A mobile robot's laser scanner has to sit low in the nose, partly below the chassis plate. This part hangs it there.
- Datum: centre of the scanner's foot, y aft, z up.
- Scanner: 60 x 60 body, 0.25 kg, two M3 threads in its foot at x ±22. It looks out all round from z 52 upward.
- Chassis plate: top face at z 31, with a notch 110 wide that is open to the front and ends at y 46. Two M4 fixings at (±34, 57).
- Castor bolts rise to z −7.5 below. A moving bumper comes back to y −50. Its top, from z 54 up, has a window 96 wide round the scanner; the window's front edge comes back to y −34.
- Lift sills give shocks of about 5 g. Floor splash.
- 200 a year.

The plate offers a hold only behind the notch, so this is a tray on a rear ledge. One blank of 2 mm aluminium 5052 gives floor, four walls and ledge, all by bending, and is then powder coated. The corners stay open, so nothing needs welding.

The floor lies directly under the scanner and is only 2 mm thick, which leaves room for M3 heads above the castor bolts. Front and side walls stop at z 50, just under the scanner's view. Outside, the tray is 102 mm wide and its rear wall ends at y 43, so it clears the notch by 4 mm at the sides and 3 mm behind.

At 5 g the scanner and the tray's own 0.13 kg pull with 19 N, 56 mm ahead of the screws. That is 1.1 N m on a ledge 90 mm wide, about 20 MPa across the holes.

CAD program (CadQuery, mm):

```python
"""Lidar cradle. A tray that hangs from the base plate, under the bumper's window."""

import cadquery as cq

LIDAR_Y, LIDAR_Z, LIDAR_PITCH = -292, 121, 44
BASE_Z = 148
BASE_T = 4
FLOOR = BASE_Z + BASE_T
CRADLE_SCREWS = ((-34, -235), (34, -235))
BOX_T = 2

t, shelf = BOX_T, FLOOR - LIDAR_Z
inner, outer = t, 2 * t  # bend radii

# front and back walls, with the shelf that hangs from the base plate
cradle = (
    cq.Workplane("YZ")
    .moveTo(-43, 50)
    .lineTo(-43, outer - t)
    .tangentArcPoint((outer, -outer))
    .lineTo(43 - outer, -t)
    .tangentArcPoint((outer, outer))
    .lineTo(43, shelf - inner)
    .tangentArcPoint((inner, inner))
    .lineTo(66, shelf)
    .lineTo(66, shelf + t)
    .lineTo(43 + inner, shelf + t)
    .tangentArcPoint((-outer, -outer))
    .lineTo(43 - t, inner)
    .tangentArcPoint((-inner, -inner))
    .lineTo(-43 + outer, 0)
    .tangentArcPoint((-inner, inner))
    .lineTo(-43 + t, 50)
    .close()
    .extrude(45, both=True)
)

# side walls
sides = (
    cq.Workplane("XZ")
    .moveTo(-51, 50)
    .lineTo(-51, outer - t)
    .tangentArcPoint((outer, -outer))
    .lineTo(51 - outer, -t)
    .tangentArcPoint((outer, outer))
    .lineTo(51, 50)
    .lineTo(51 - t, 50)
    .lineTo(51 - t, inner)
    .tangentArcPoint((-inner, -inner))
    .lineTo(-51 + outer, 0)
    .tangentArcPoint((-inner, inner))
    .lineTo(-51 + t, 50)
    .close()
    .extrude(37, both=True)
)

cradle_holes = (
    cq.Workplane("XY", origin=(0, -LIDAR_Y, shelf))
    .pushPoints(CRADLE_SCREWS)
    .circle(4.5 / 2)
    .extrude(t)
)
lidar_holes = (
    cq.Workplane("XY")
    .rarray(LIDAR_PITCH, 1, 2, 1)
    .circle(3.4 / 2)
    .extrude(-t)
)

result = cradle.union(sides).cut(cradle_holes).cut(lidar_holes)
```
